The frame of a 0.75 kW motor holds the stator in line with both bearing shields and gives its heat to air that a fan blows forward from a 159 mm wide cowl at the rear. From the frame's front face, the 120.1 mm stator core lies at 23 to 113 mm and reacts with 5.1 N m; shields with 4 mm long spigots, 119.96 mm in front and 116.96 mm at the rear, close it at 0 and 136 mm, each with four M5 screws on a 142 mm circle. On top, 87 mm above the axis and centred at 51 mm, sits a terminal box with M4 screws 48 mm apart crosswise and 79 mm lengthwise, over an M4 earth screw 37 mm behind the box's centre and a terminal board (two M4, 18 mm apart) fed by six leads from the front coil head; two 2 mm rivets, 70 mm apart lengthwise, hold a rating plate on one side, 74 mm from the axis and centred at 81 mm; the motor is hosed down, and 2,500 frames are needed a year.

Fins and a seat for the terminal box are wanted on one thin-walled body. An extrusion would give the fins but not the seat, so the frame is die-cast in A380.

The fins are 2 mm thick at the tip and 11 mm apart. They stand parallel in four groups, so that each side of the die pulls straight off, and stay within a 157 mm circle, inside the cowl's stream of air.

The bore is turned to 120 mm as far as 113 mm, where a step down to 117 mm stops the core. The core is shrunk in with 0.1 mm, but aluminium outgrows steel and the grip is gone after about 0.1 / (120 x 0.00001) = 83 K. A 4 mm pin through the wall therefore takes the torque, 5,100 / 60 = 85 N.

The hollow pedestal is 93 mm square. A 32 x 12 mm window in its floor, above the front coil head, lets the leads up. The top front shield screw has its head in the pedestal too, and its 5.5 mm hole would lead hose water to the terminals, so a bonded sealing washer, 9 mm wide and 1 mm thick, must go under that head.

CAD program (build123d, mm):

```python
"""Motor frame, built about Z from its front face (z = 0) toward the fan, with Y up.

Names that end in _Z are stations counted from a point 166 mm (FRAME_Z) ahead of that face.
"""

from math import cos, radians, sin, sqrt, tan
from build123d import *

DIE_STOCK, DIE_DRAFT = 0.6, 1.5
RIVET_D = 2
RIVET_HOLE_DEPTH = 5
FRAME_Z, FRAME_L, FRAME_D = 166, 136, 128
FIN_PITCH, FIN_T, FIN_CIRCLE, FIN_FLAT = 11, 2, 155, 74
FOOT_PAD_Z, FOOT_PAD_L, FOOT_PAD_FACE, FOOT_PAD_EDGE = (215, 265), 15, 66, 54
EAR_R = 71
EAR_W = 12
EAR_L = 8
MOTOR_PLATE_Z = 247
MOTOR_RIVETS = 70
STATOR_D = 120
CORE_Z = 189
CORE_L = 90
STATOR_STOP_D = 117  # the core is pushed home against this step
STATOR_PIN_D = 4
STATOR_PIN_L = 8
BOX_Z = 217
PEDESTAL_W = 93
PEDESTAL_TOP = 87
BOX_WALL = 3
BOX_SCREWS, BOARD_SCREWS, EARTH_OFFSET, BOX_TAP = (48, 79), 18, 37, 10
WINDOW_Z, WINDOW = 183, (32, 12)
UP = (Align.CENTER, Align.CENTER, Align.MIN)
DOWN = (Align.CENTER, Align.CENTER, Align.MAX)


def polar(radius, angle):
    return radius * cos(radians(angle)), radius * sin(radians(angle))


def around(radius, count, start=0):
    return [polar(radius, start + k * 360 / count) for k in range(count)]


def corners(width, length):
    return [(x * width / 2, y * length / 2) for x in (-1, 1) for y in (-1, 1)]


EARS = around(EAR_R, 4)
MOTOR_PLATE_RIVETS = around(MOTOR_RIVETS / 2, 2)
BOARD_HOLES = around(BOARD_SCREWS / 2, 2, 90)
PEDESTAL_TAPS = [*corners(*BOX_SCREWS), *BOARD_HOLES, (0, EARTH_OFFSET)]
PEDESTAL_FACE = Plane((0, PEDESTAL_TOP, BOX_Z - FRAME_Z), (-1, 0, 0), (0, 1, 0))
MOTOR_PLATE_FACE = Plane((-FIN_FLAT, 0, MOTOR_PLATE_Z - FRAME_Z), (0, 0, 1), (-1, 0, 0))
FRAME_PIN_FACE = Plane((0, FRAME_D / 2, CORE_Z + CORE_L / 2 - FRAME_Z), z_dir=(0, 1, 0))


def outline(points, plane=Plane.XZ):
    """A sketch through points (u, v) or (u, v, corner radius)."""
    with BuildSketch(plane) as sketch:
        with BuildLine():
            Polyline([p[:2] for p in points], close=True)
        make_face()
        for u, v, radius in (p for p in points if len(p) == 3):
            fillet(sketch.vertices().sort_by_distance((u, v, 0))[0], radius)
    return sketch.sketch


def turned(profile, mode=Mode.ADD):
    """Revolves what lies between the axis and a profile of (r, z)."""
    revolve(outline([(0, profile[0][1]), *profile, (0, profile[-1][1])]), Axis.Z, mode=mode)


def drafted(sketch, length, angle, mode=Mode.ADD):
    """Extrudes a sketch with its sides leaning in."""
    solids = []
    for face in sketch.faces():
        base = Plane(face.center(), z_dir=face.normal_at() * length)
        prism = Solid.extrude(face, face.normal_at() * length)
        solids.append(prism.draft(prism.faces().filter_by(base, reverse=True), base, angle))
    add(solids, mode=mode)


def rounded(width, length, radius, *places):
    with BuildSketch(*places) as sketch:
        RectangleRounded(width, length, radius) if radius else Rectangle(width, length)
    return sketch.sketch


def holes(places, diameter, depth, face):
    """Holes that go into a face."""
    with Locations(face), Locations(*places):
        Cylinder(diameter / 2, depth, align=DOWN, mode=Mode.SUBTRACT)


def cored(places, diameter, depth, face):
    """Tapered holes that the die's pins leave."""
    with Locations(face), Locations(*places):
        Cone(diameter / 2 - depth * tan(radians(DIE_DRAFT)), diameter / 2, depth, align=DOWN, mode=Mode.SUBTRACT)


def facing_back(z):
    return Plane.XY.offset(z)


def frame_quarter():
    """Fins, ears and foot pads on the +X side, drafted for that side's slide."""
    draft, length = tan(radians(DIE_DRAFT)), FRAME_L + 2 * DIE_STOCK

    def rib(y, tip, half):
        return outline([(0, y - half - tip * draft), (tip, y - half), (tip, y + half), (0, y + half + tip * draft)], facing_back(-DIE_STOCK))

    with BuildPart() as quarter:
        for y in (side * k * FIN_PITCH for side in (-1, 1) for k in range(1, 5)):
            extrude(rib(y, min(FIN_FLAT, sqrt(FIN_CIRCLE ** 2 / 4 - y * y)), FIN_T / 2), length)
        for z in (0, length - EAR_L - DIE_STOCK):
            extrude(Pos(Z=z) * rib(0, EAR_R + EAR_W / 2, EAR_W / 2 - 0.5), EAR_L + DIE_STOCK)
        pad_face = Plane.YZ.offset(FOOT_PAD_FACE)
        for side, z in ((side, z - FRAME_Z) for side in (-1, 1) for z in FOOT_PAD_Z):
            drafted(pad_face * Pos(side * (FOOT_PAD_EDGE - 10.5), z) * rounded(21, FOOT_PAD_L, 0), -26, -DIE_DRAFT)
            drafted(pad_face * Pos(side * (FOOT_PAD_EDGE - 15.5), z) * rounded(6, FOOT_PAD_L - 4, 2.5), -22, DIE_DRAFT, Mode.SUBTRACT)
            cored([(side * (FOOT_PAD_EDGE - 6), z)], 6, 22, pad_face)
        extrude(outline([(0, 0), (FRAME_D, -FRAME_D), (FRAME_D, FRAME_D)], facing_back(-DIE_STOCK)), length, mode=Mode.INTERSECT)
        Cylinder(FRAME_D / 2 - 1, 3 * length, mode=Mode.SUBTRACT)
    return quarter.part


def pedestal_opening(boss_d=11, bosses=corners(*BOX_SCREWS)):
    with BuildSketch() as opening:
        RectangleRounded(PEDESTAL_W - 2 * BOX_WALL, PEDESTAL_W - 2 * BOX_WALL, 5)
        for x, y in bosses:
            SlotCenterPoint((x, 1.2 * y), (x, y), boss_d, mode=Mode.SUBTRACT)
    return opening.sketch


STATOR_STOP = CORE_Z + CORE_L - FRAME_Z
FRAME_CORE = [(STATOR_D / 2 - 0.4, -DIE_STOCK), (STATOR_D / 2 - 1.55, STATOR_STOP - 1.5), (STATOR_STOP_D / 2 - 0.4, STATOR_STOP),
              (STATOR_STOP_D / 2 - 0.8, FRAME_L + DIE_STOCK)]


def frame_blank():
    quarter, opening = frame_quarter(), pedestal_opening(8, [*corners(*BOX_SCREWS), (0, EARTH_OFFSET)])
    barrel = [(FRAME_D / 2, -DIE_STOCK), (FRAME_D / 2, FRAME_L + DIE_STOCK)]
    with BuildPart() as well:
        drafted(PEDESTAL_FACE * opening, -40, 0.8)
        turned(barrel, Mode.SUBTRACT)
    with BuildPart() as blank:
        # the outer top fins lean on the pedestal, as no die steel fits between
        drafted(rounded(PEDESTAL_W + 2 * FIN_T, PEDESTAL_W - 12, 0, PEDESTAL_FACE.offset(-23)), -20, -1)
        with Locations((0, 0, FOOT_PAD_Z[0] - FRAME_Z)):
            Box(FRAME_D, 2 * FRAME_D, FOOT_PAD_L - 2, mode=Mode.SUBTRACT)
        turned(barrel)
        with PolarLocations(0, 4):
            add(quarter)
        drafted(rounded(PEDESTAL_W, PEDESTAL_W, 8, PEDESTAL_FACE), -44, -1)
        add(well.part, mode=Mode.SUBTRACT)
        with Locations(PEDESTAL_FACE), Locations(*BOARD_HOLES):
            Cone(4.4, 4, 25, align=DOWN)
        with Locations(MOTOR_PLATE_FACE), Locations(*MOTOR_PLATE_RIVETS):
            Cone(3.4, 3, 12, align=DOWN)
        turned(FRAME_CORE, Mode.SUBTRACT)
        drafted(Pos(0, FRAME_D / 2 + 1, WINDOW_Z - FRAME_Z) * rounded(*WINDOW, 4, Plane.XZ), 10, 3, Mode.SUBTRACT)  # for the winding's leads
    return blank.part


FRAME_BORE = [(STATOR_D / 2 + 0.5, 0), (STATOR_D / 2, 0.5), (STATOR_D / 2, STATOR_STOP), (STATOR_STOP_D / 2, STATOR_STOP),
              (STATOR_STOP_D / 2, FRAME_L + 0.45)]

blank = frame_blank()
with BuildPart() as frame:
    add(blank)
    Cylinder(FRAME_D, FRAME_L, align=UP, mode=Mode.INTERSECT)
    turned(FRAME_BORE, Mode.SUBTRACT)
    holes(EARS, 5.5, EAR_L, facing_back(EAR_L))
    holes(EARS, 5, EAR_L, facing_back(FRAME_L))
    holes(PEDESTAL_TAPS, 4, BOX_TAP, PEDESTAL_FACE)
    holes(MOTOR_PLATE_RIVETS, RIVET_D, RIVET_HOLE_DEPTH, MOTOR_PLATE_FACE)
    holes([(0, 0)], STATOR_PIN_D, STATOR_PIN_L, FRAME_PIN_FACE.offset(1))

result = frame.part
```
